Behind the end bracket of a server card, the frame offers two screw posts that stop 4.5 mm short of the bracket. This part fills that distance, so that the bracket can be pulled up tight.

Positions are across from the board's back and up from the bracket's foot.

- M2 screws run from the bracket into the posts, at 8.2 and 31.1 mm across, both 35 mm up. Each clamps with up to 500 N.
- The outer screw's post rises from the frame's deck, so it runs behind the part from 10.3 to 34 mm across. Its upper side is 37.7 mm up at the deck and 37.3 mm at its tip.
- The pocket's mouth is 6 mm high, from 32 to 38 mm up, and reaches from 5.2 mm across to the frame's edge at 10.3 mm. Toward the posts it narrows to 5.7 mm high. Beyond that edge the part stands inside the shroud, with the lower wall at 31.9 mm up, the face at 34.3 mm across and open room above.
- Warm exhaust air leaves between the screws through a window whose lower edge is 32.5 mm up. Block as little of it as possible.
- It is seen through that window and must not rust.
- 200,000 a year.

Two spacers would do the job, but one piece is quicker to place and can't turn on its screw. It has a 5.4 mm high boss at each screw, joined by a bar only 1.5 mm high along the bottom. The bar's top is at 33.8 mm, so it covers just 1.3 mm of the window. The outer post keeps air from coming straight at the window's lowest 5 mm, but once past the post it can spread down to the bar.

The shape is the same through its whole 4.5 mm depth, and both 2.4 mm holes run the same way. That suits pressing from powder in one level, with a core rod for each hole and no machining. Sintered stainless steel needs no coating where it shows; tumbling takes off the burrs.

Each boss leaves about 24 mm² round its hole, so 500 N gives some 20 MPa. Overall it is 28.3 mm long, with 0.3 mm of play above, below and at the inner end in the pocket's mouth, and about half of that at its floor. The rounded corners help the powder fill the die.

The part in FreeCAD (millimetres):

```python
"""Bracket tie. In the bracket's axes: both screws pass through it into the frame."""

import FreeCAD as App
import Part
from FreeCAD import Vector

M2_CLEAR = 2.4
TIE_SCREWS, TIE_L, TIE_BOSS, TIE_BAR = [(8.2, 35), (31.1, 35)], 4.5, 2.7, 1.5


def tie_corners():
    (left, v), (right, _) = TIE_SCREWS
    low, high, bar = v - TIE_BOSS, v + TIE_BOSS, v - TIE_BOSS + TIE_BAR
    return [(left - TIE_BOSS, low, 1), (right + TIE_BOSS, low, 1), (right + TIE_BOSS, high, 1.5), (right - TIE_BOSS + 0.5, high, 1.5), (right - TIE_BOSS - 0.5, bar, 1),
            (left + TIE_BOSS + 2.2, bar, 1), (left + TIE_BOSS + 0.3, high, 1.5), (left - TIE_BOSS, high, 1.5)]


points = [Vector(x, y, -TIE_L) for x, y, _ in tie_corners()]
tie = Part.Face(Part.makePolygon(points + points[:1])).extrude(Vector(0, 0, TIE_L))
for x, y, radius in tie_corners():
    middle = Vector(x, y, -TIE_L / 2)
    corner = min(tie.Edges, key=lambda edge: edge.CenterOfMass.distanceToPoint(middle))
    tie = tie.makeFillet(radius, [corner])

holes = [Part.makeCylinder(M2_CLEAR / 2, TIE_L, Vector(x, y, -TIE_L)) for x, y in TIE_SCREWS]

result = tie.cut(holes)
Part.show(result)
```
